Where a robot's side rail meets an upright stand, the corner must be kept square; the machine needs one such brace for its right side, or 12 a year. The datum is the corner between the rail's inner face and the stand's front face, at the height of the stand's top. Each face offers two M4 threads, 26 and 74 mm from the corner and 15 mm below the datum. The stand's face ends 96 mm from the corner. At worst, a safety rope pulls the rail along its length, forward and away from the stand, with 1,200 N, and the brace may have to carry all of it. It works outdoors, in spray.

A triangle in plan is stiff in exactly the direction that would fold this corner. I cut it from 3.04 mm 5052-H32, which bends at a 4 mm radius, and fold down a 24 mm flange along each face.

The legs are 90 mm along the rail and 88 mm along the stand, so the outer screws at 74 mm keep at least 14 mm to the edge. If two M4 screws carry the full 1,200 N, each presses its hole with 600 / (4 × 3.04) = 49 MPa, about a quarter of the sheet's yield strength.

The flange on the stand sets the thickness. The rope pulls it straight off the stand's face, and its screws sit 13.5 mm below the middle of the web: 1,200 × 13.5 / (80 × 3.04² / 6) = 131 MPa. The yield strength is 193 MPa, which leaves room for the screw nearer the corner to take the larger share. Sheet of 1.52 mm would bear the screws, but this pull would bend it with 1,200 × 14.2 / (80 × 1.52² / 6) = 553 MPa, nearly three times the yield strength, and fold the flange open.

The flanges stop 8 mm short of the corner, so the two bends never meet and the blank folds without tearing. A 30 mm hole in the web saves weight. Tumbling takes the edges off before anodising.

The model, in OpenSCAD:

```openscad
// Right gusset.

$fn = 96;

GUSSET = [88, 90, 24];       // along the stand, along the rail, flange
GUSSET_HOLE = [28, 31, 30];  // from the rail, from the stand, diameter
GUSSET_SCREWS = [26, 74];
GUSSET_SCREW_DROP = 15;
SHEET_T = 3.04;  // at half of this, the rope would fold the stand's flange open
BEND_R = 4;
CLEAR_M4 = 4.5;
GUSSET_RELIEF = 8;
eps = 0.01;

// A hole through the sheet, up from the origin.
module hole(d) {
    translate([0, 0, -eps])
        cylinder(d = d, h = SHEET_T + 2 * eps);
}

// A right-angle bend and its leg, facing +x and pointing down.
// The middle of the outer corner line is at the origin.
module flange(width, height, t = SHEET_T, r = BEND_R) {
    edge = r + t;
    step = 360 / $fn;
    rotate([-90, 0, 0])
        linear_extrude(width, center = true)
            polygon(concat(
                [[-edge - eps, 0]],
                [for (a = [-90 : step : 0]) [-edge + edge * cos(a), edge + edge * sin(a)]],
                [[0, height], [-t, height]],
                [for (a = [0 : -step : -90]) [-edge + r * cos(a), edge + r * sin(a)]],
                [[-edge - eps, t]]
            ));
}

// The flat between the bends, from the corner where rail and stand meet.
module gusset_plan() {
    edge = BEND_R + SHEET_T;
    polygon([
        [-edge, GUSSET_RELIEF],
        [-GUSSET_RELIEF, GUSSET_RELIEF],
        [-GUSSET_RELIEF, edge],
        [-GUSSET[0], edge],
        [-GUSSET[0], GUSSET_RELIEF + 3],
        [-GUSSET_RELIEF - 3, GUSSET[1]],
        [-edge, GUSSET[1]]
    ]);
}

difference() {
    union() {
        translate([0, 0, -SHEET_T])
            linear_extrude(SHEET_T)
                gusset_plan();
        translate([0, (GUSSET_RELIEF + GUSSET[1]) / 2, 0])
            flange(GUSSET[1] - GUSSET_RELIEF, GUSSET[2]);
        translate([-(GUSSET_RELIEF + GUSSET[0]) / 2, 0, 0])
            rotate([0, 0, -90])
                flange(GUSSET[0] - GUSSET_RELIEF, GUSSET[2]);
    }
    translate([-GUSSET_HOLE[0], GUSSET_HOLE[1], -SHEET_T])
        hole(GUSSET_HOLE[2]);
    for (along = GUSSET_SCREWS) {
        translate([0, along, -GUSSET_SCREW_DROP])
            rotate([0, -90, 0])
                hole(CLEAR_M4);
        translate([-along, 0, -GUSSET_SCREW_DROP])
            rotate([-90, 0, 0])
                hole(CLEAR_M4);
    }
}
```
